Folding a pipe crawler against the walls takes a pair of mirrored springs at each inner hinge, and this is the lower one at one such hinge, five a year. It should give about 0.22 Nm with the hinge 29 degrees from straight, lose no more than 3 N mm for each degree that the hinge folds further, and survive being pulled straight, which winds it up. It sits round a 5.6 mm barrel on the hinge's axis; one leg bears on the clamp 9.5 mm from that axis and 11.35 mm below mid-height, the other on the link 9 mm from the axis on the opposite side and 2.2 mm below mid-height, each in a channel 1.5 mm wide.

A soft spring with a high preload needs a long wire in a short space. The legs are 9.15 mm apart in height. Seven turns of 1.3 mm wire take 9.1 mm with the hinge straight, so the coil just fits, and the wire enters the 1.5 mm channels.

The coil's mean radius is 3.9 mm. With the working part of the legs, about 187 mm of wire bends, which gives 2.7 N mm a degree. The spring is unloaded at 115 degrees and loses 3 degrees to play, so at 29 degrees it gives 2.7 x 83 = 224 N mm.

Pulled straight, it bears 2.7 x 112 = 302 N mm, or 32 x 302 / (pi x 1.3³) = 1400 MPa. That calls for music wire. The bore then shrinks from 6.5 to about 6.3 mm and still clears the barrel.

It is wound left-hand, so that straightening the hinge closes the coil. The legs bend outward with a 2.2 mm radius.

CAD program (CadQuery, mm):

```python
"""Spring J2 left, drawn under load, with the hinge folded 69 degrees. Don't wind it to this shape:
unloaded, its legs stand as at 115 degrees, and the coil has 6.68 turns at a mean radius of 3.97 mm."""

import math
import cadquery as cq

POSE = {"J1": 5, "J2": 69, "J3": 75, "J4": 6}
BLOCK_X = 9.5
WEB_X = 9
SPRING_WIRE = {"J1": 1.3, "J2": 1.3, "J3": 1.3, "J4": 1.2}
SPRING_TURNS = {"J1": 4, "J2": 7, "J3": 7, "J4": 5}  # with the hinge straight
COIL_R = {"J1": 3.65, "J2": 3.9, "J3": 3.9, "J4": 3.8}
SPRING_TIPS = {"J1": (8.5, 5), "J2": (15, 17), "J3": (14, 12), "J4": (8.5, 5)}  # on the clamp, on the link
LEG_BEND_R = 2.2
CLAMP_LEG_Z, LINK_LEG_Z = 11.35, 2.2


def spring_wrap(hinge):
    """Degrees that the coil turns through, as it sits."""
    return 360 * SPRING_TURNS[hinge] - POSE[hinge]


hinge = "J2"
side = -1

r, (clamp_tip, link_tip) = SPRING_WIRE[hinge] / 2, SPRING_TIPS[hinge]
rise, coil_r = CLAMP_LEG_Z - LINK_LEG_Z, COIL_R[hinge]

# The coil climbs from the clamp leg to the link leg
coil = cq.Wire.makeHelix(rise * 360 / spring_wrap(hinge), rise, coil_r, lefthand=True).moved(
    cq.Location(cq.Vector(0, 0, side * CLAMP_LEG_Z), cq.Vector(0, 0, 1), -90)
)
spring = (
    cq.Workplane("YZ", origin=(0, -coil_r, side * CLAMP_LEG_Z))
    .circle(r)
    .sweep(cq.Workplane(obj=coil), isFrenet=True)
)

for z, angle, arm, tip in ((CLAMP_LEG_Z, 0, BLOCK_X - r, clamp_tip), (LINK_LEG_Z, POSE[hinge], r - WEB_X, link_tip)):
    leg = (
        cq.Workplane("XY", origin=(0, 0, side * z))
        .moveTo(0, -coil_r)
        .lineTo(arm - math.copysign(LEG_BEND_R, arm), -coil_r)
        .tangentArcPoint((arm, LEG_BEND_R - coil_r), relative=False)
        .lineTo(arm, tip)
        .wire()
    )
    spring = spring.union(
        cq.Workplane("YZ", origin=(0, -coil_r, side * z))
        .circle(r)
        .sweep(leg)
        .rotate((0, 0, 0), (0, 0, 1), angle)
    )

result = spring
```
